We need the housing of a pneumatic sheet clamp, 1,000 a year, for 7 bar air and oily presses. Datum: the jaw pivot on the cylinder axis; x back, y across, z up.

- Mounting face x 102.3: four M8 on 30.5 (y) × 73 (z), two 8 mm dowels 73 apart in z.
- Jaws 24.3 wide stay ahead of x 48; their 8 × 45 pivot pin loads each side with 900 N.
- Sliders 11 mm square run from x 12.4 to 36.1 and bear 750 N each. The sides' outer faces are y −25.4 and 21.
- Piston: 32 mm, between x 57.8 and 91.8; rod 10, rod seal 18 × 4.5.
- End plug: 33.9 mm, outer face x 98.1, behind it a DIN 472 ring 34.
- Two G1/8 ports underneath.
- M6 screws at x, z (3.3, ±12.7) and (21.1, −12.7), both sides; M5 at (39.3, 20.15) and (47, −20.15), far side.

The housing must be light, hold air and guide sliders, so it is 6061-T6 milled from flat bar and hard anodised. The coat gives the bore and guide slots a wearing surface without liners.

The 16 mm flange is one with the body, so no joint can work loose. The yoke is 24.6 wide, which leaves the jaws 0.15 each side, and its floor at x 51.8 clears their swing. Its 5.2 mm corners suit an ordinary end mill. The guide slots are 11.1 wide before coating. The 8 mm pivot pin bears on at least 6.9 mm of the thinner wall, so 900 N presses with about 16 MPa.

The cylinder steps outward to the rear: 32 bore, 33.2 relief, 34 plug seat. The bore can thus be cut, and rod seal, piston and plug fitted, from the mounting face. One port feeds the rod end. The other feeds a 3.9 mm passage that runs back beside the 32 mm bore with 3 mm of metal between, less at the wider steps, and a cross drilling leads it behind the piston.

CAD program (FreeCAD, mm):

```python
"""Body."""

import math

import FreeCAD as App
import Part
from FreeCAD import Vector

BODY_H = 48.5
NEAR_Y, FAR_Y = -25.4, 21.0
REAR_X = 102.3
FLANGE_H, FLANGE_W, FLANGE_T = 88.9, 50.8, 16.0
MOUNT_PITCH_Y, MOUNT_PITCH_Z = 30.5, 73.0
MOUNT_D, DOWEL_D = 9.0, 8.0  # clearance for M8, and ISO 8734 dowels
YOKE_GAP, YOKE_FLOOR_X, YOKE_R = 24.6, 51.8, 5.2
YOKE_H, YOKE_STEP_X, YOKE_STEP_R = 43.0, 24.3, 12.0
NOSE_X, NOSE_H, NOSE_BEVEL_X, NOSE_R = -14.2, 28.0, -4.2, 4.0
GUIDE_W, GUIDE_FROM, GUIDE_TO, GUIDE_R = 11.1, 6.4, 43.0, 2.6  # slots for the sliders; the jaw bushings go in through them
LEAD_IN, SEAL_LEAD_ANGLE = 0.4, 30.0
HARDCOAT = 0.03  # what the coat takes off the width of the pivot holes and guide slots
BORE_D, BORE_FLOOR_X = 32.0, 57.8
SEAT_D, SEAT_DEPTH, SEAT_LEAD = 34.0, 7.8, 0.3  # the lead-in takes the O-ring out of the ring groove
RELIEF_D, RELIEF_X = 33.2, 91.7  # the cross passage opens here, where the piston seal passes unsqueezed
RING_GROOVE_D, RING_GROOVE_W, RING_LAND = 35.7, 1.6, 2.6  # DIN 472 ring 34 x 1.5
ROD_HOLE_D = 10.2
ROD_SEAL_D, ROD_SEAL_W, ROD_SEAL_SUNK = 18.0, 4.5, 0.1  # pressed into an open counterbore in the bore's floor
PORT_X, PORT_PITCH = 62.3, 26.4  # two G1/8 ports (ISO 16030) in the underside
PORT_D = 9.728
PORT_THREAD = 6.5
PORT_DRILL = 8.8
PORT_DEPTH = 8.0
FEED_D, FEED_OFFSET, FEED_DEPTH = 3.0, 2.5, 13.5  # from the underside, through each port's floor
PASSAGE_Z, PASSAGE_D, PASSAGE_DEPTH = -14.3, 3.9, 37.8
CROSS_X, CROSS_DEPTH = 93.7, 19.0
STOPPER_D = 4.0
STOPPER_L = 3.5
STOPPER_SUNK = 0.3
REAMER_ROOM = 0.6
PIVOT_D = 8.0
PIN_PLAY = 0.03
SCREW_X, SCREW_PITCH_X, SCREW_PITCH_Z = 3.3, 17.8, 25.4
COVER_SCREWS = [(39.3, 20.15), (47.0, -20.15)]
FLANGE_X = REAR_X - FLANGE_T
PLATE_SCREWS = [(SCREW_X, SCREW_PITCH_Z / 2), (SCREW_X, -SCREW_PITCH_Z / 2), (SCREW_X + SCREW_PITCH_X, -SCREW_PITCH_Z / 2)]
MOUNT_HOLES = [(i * MOUNT_PITCH_Y / 2, k * MOUNT_PITCH_Z / 2) for i in (-1, 1) for k in (-1, 1)]
DOWEL_HOLES = [(0, k * MOUNT_PITCH_Z / 2) for k in (-1, 1)]
OPEN_Y, CLOSE_Y = [(NEAR_Y + FAR_Y + k * PORT_PITCH) / 2 for k in (-1, 1)]
PORTS = [(PORT_X, OPEN_Y), (PORT_X, CLOSE_Y)]
FEEDS = [(PORT_X + FEED_OFFSET, OPEN_Y), (PORT_X - FEED_OFFSET, CLOSE_Y)]
PLUG_FACE_X = REAR_X - RING_LAND - RING_GROOVE_W
ROD_SEAL_X = BORE_FLOOR_X - ROD_SEAL_SUNK - ROD_SEAL_W
BODY_PIVOT_D = PIVOT_D + PIN_PLAY + HARDCOAT
X, Y, Z = Vector(1, 0, 0), Vector(0, 1, 0), Vector(0, 0, 1)


def side(face, y):
    """The face stood up at y, so that it is drawn in x and z."""
    return face.rotated(Vector(0, 0, 0), X, 90).translated(Vector(0, y, 0))


def rounded(corners):
    """A face from its corners (u, v, radius)."""
    points = [Vector(u, v, 0) for u, v, _ in corners]
    bends = []
    for i, (u, v, radius) in enumerate(corners):
        corner = points[i]
        if not radius:
            bends.append((corner, None, corner))
            continue
        back = (points[i - 1] - corner).normalize()
        ahead = (points[(i + 1) % len(points)] - corner).normalize()
        half = back.getAngle(ahead) / 2
        reach = radius / math.tan(half)
        middle = corner + (back + ahead).normalize() * (radius / math.sin(half) - radius)
        bends.append((corner + back * reach, middle, corner + ahead * reach))
    edges = []
    for i, (start, middle, end) in enumerate(bends):
        last = bends[i - 1][2]
        if last.distanceToPoint(start) > 1e-6:
            edges.append(Part.LineSegment(last, start).toShape())
        if middle is not None:
            edges.append(Part.Arc(start, middle, end).toShape())
    return Part.Face(Part.Wire(edges))


def mirrored(upper):
    """The corners of an outline that is symmetric about its first axis."""
    return upper + [(u, -v, r) for u, v, r in reversed(upper)]


def drilled(d, depth, at, into, angle=140):
    """The room that a drill leaves, with its point."""
    point = Part.makeCone(d / 2, 0, d / 2 / math.tan(math.radians(angle / 2)), at + into * depth, into)
    return Part.makeCylinder(d / 2, depth, at, into).fuse(point)


def yoke_outline():
    """The body seen from the side, without the flange; the walls step down in a hollow curve."""
    drop = (BODY_H - YOKE_H) / 2
    run = (YOKE_STEP_R**2 - (YOKE_STEP_R - drop) ** 2) ** 0.5
    # the hollow curve ends right at the full height
    return rounded(mirrored([(NOSE_X, NOSE_H / 2, NOSE_R), (NOSE_BEVEL_X, YOKE_H / 2, NOSE_R),
                             (YOKE_STEP_X - run + YOKE_STEP_R * drop / run, YOKE_H / 2, YOKE_STEP_R),
                             (YOKE_STEP_X, BODY_H / 2, 0), (FLANGE_X, BODY_H / 2, 0)]))


def guide_outline():
    return rounded(mirrored([(GUIDE_FROM, GUIDE_W / 2, GUIDE_R), (GUIDE_TO, GUIDE_W / 2, GUIDE_R)]))


def bore_section():
    """Radius against x from the yoke to the rear face: rod passage, seat of the rod seal, bore, relief, plug seat, ring groove."""
    hole, seal, bore, relief, seat, ring = [d / 2 for d in (ROD_HOLE_D, ROD_SEAL_D, BORE_D, RELIEF_D, SEAT_D, RING_GROOVE_D)]
    step, slope = REAR_X - SEAT_DEPTH, math.tan(math.radians(SEAL_LEAD_ANGLE))
    return [(YOKE_FLOOR_X, hole), (ROD_SEAL_X, hole), (ROD_SEAL_X, seal), (BORE_FLOOR_X - LEAD_IN / slope, seal), (BORE_FLOOR_X, seal + LEAD_IN),
            (BORE_FLOOR_X, bore), (RELIEF_X - (relief - bore) / slope, bore), (RELIEF_X, relief), (step, relief), (step, seat),
            (PLUG_FACE_X - SEAT_LEAD / slope, seat), (PLUG_FACE_X, seat + SEAT_LEAD), (PLUG_FACE_X, ring), (REAR_X - RING_LAND, ring), (REAR_X - RING_LAND, seat),
            (REAR_X - LEAD_IN, seat), (REAR_X, seat + LEAD_IN)]


body = side(yoke_outline(), FAR_Y).extrude(Vector(0, NEAR_Y - FAR_Y, 0))
flange = Part.makeBox(FLANGE_T, FLANGE_W, FLANGE_H, Vector(FLANGE_X, -FLANGE_W / 2, -FLANGE_H / 2))
body = body.fuse(flange).removeSplitter()

# yoke
gap = rounded(mirrored([(NOSE_X, YOKE_GAP / 2, 0), (YOKE_FLOOR_X, YOKE_GAP / 2, YOKE_R)]))
body = body.cut(gap.translated(Vector(0, 0, -BODY_H)).extrude(Vector(0, 0, 2 * BODY_H)))
body = body.cut(side(guide_outline(), -FLANGE_W).extrude(Vector(0, 2 * FLANGE_W, 0)))
body = body.cut(Part.makeCylinder(BODY_PIVOT_D / 2, 2 * FLANGE_W, Vector(0, -FLANGE_W, 0), Y))
for x, z in PLATE_SCREWS:
    body = body.cut(Part.makeCylinder(6 / 2, 2 * FLANGE_W, Vector(x, -FLANGE_W, z), Y))
for x, z in COVER_SCREWS:
    body = body.cut(Part.makeCylinder(5 / 2, FAR_Y, Vector(x, 0, z), Y))
body = body.removeSplitter()
pivot_rims = [e for e in body.Edges if isinstance(e.Curve, Part.Circle)
              and any(e.Curve.Center.distanceToPoint(Vector(0, y, 0)) < 0.01 for y in (NEAR_Y, FAR_Y))]
body = body.makeChamfer(LEAD_IN, pivot_rims)

# cylinder
section = bore_section()
stages = []
for (x, r), (next_x, next_r) in zip(section, section[1:]):
    if next_x > x:
        if next_r == r:
            stages.append(Part.makeCylinder(r, next_x - x, Vector(x, 0, 0), X))
        else:
            stages.append(Part.makeCone(r, next_r, next_x - x, Vector(x, 0, 0), X))
body = body.cut(stages[0].multiFuse(stages[1:]))

# flange holes
for holes, d in ((MOUNT_HOLES, MOUNT_D), (DOWEL_HOLES, DOWEL_D)):
    for y, z in holes:
        body = body.cut(Part.makeCylinder(d / 2, FLANGE_T, Vector(FLANGE_X, y, z), X))

# ports: the closing one feeds the rod end, the opening one a passage back to the cap end
for x, y in PORTS:
    at = Vector(x, y, -BODY_H / 2)
    body = body.cut(Part.makeCylinder(PORT_D / 2, PORT_THREAD, at, Z))
    body = body.cut(Part.makeCylinder(PORT_DRILL / 2, PORT_DEPTH, at, Z))
for (x, y), depth in zip(FEEDS, (BODY_H / 2 + PASSAGE_Z, FEED_DEPTH)):
    body = body.cut(drilled(FEED_D, depth, Vector(x, y, -BODY_H / 2), Z))
for at, into, d, depth in ((Vector(REAR_X, OPEN_Y, PASSAGE_Z), Vector(-1, 0, 0), PASSAGE_D, PASSAGE_DEPTH),
                           (Vector(CROSS_X, NEAR_Y, PASSAGE_Z), Y, FEED_D, CROSS_DEPTH)):
    body = body.cut(drilled(d, depth, at, into))
    body = body.cut(Part.makeCylinder(PASSAGE_D / 2, STOPPER_L + STOPPER_SUNK + REAMER_ROOM, at, into))
    body = body.cut(Part.makeCylinder(STOPPER_D / 2, STOPPER_L + STOPPER_SUNK, at, into))

result = body.removeSplitter()
Part.show(result)
```
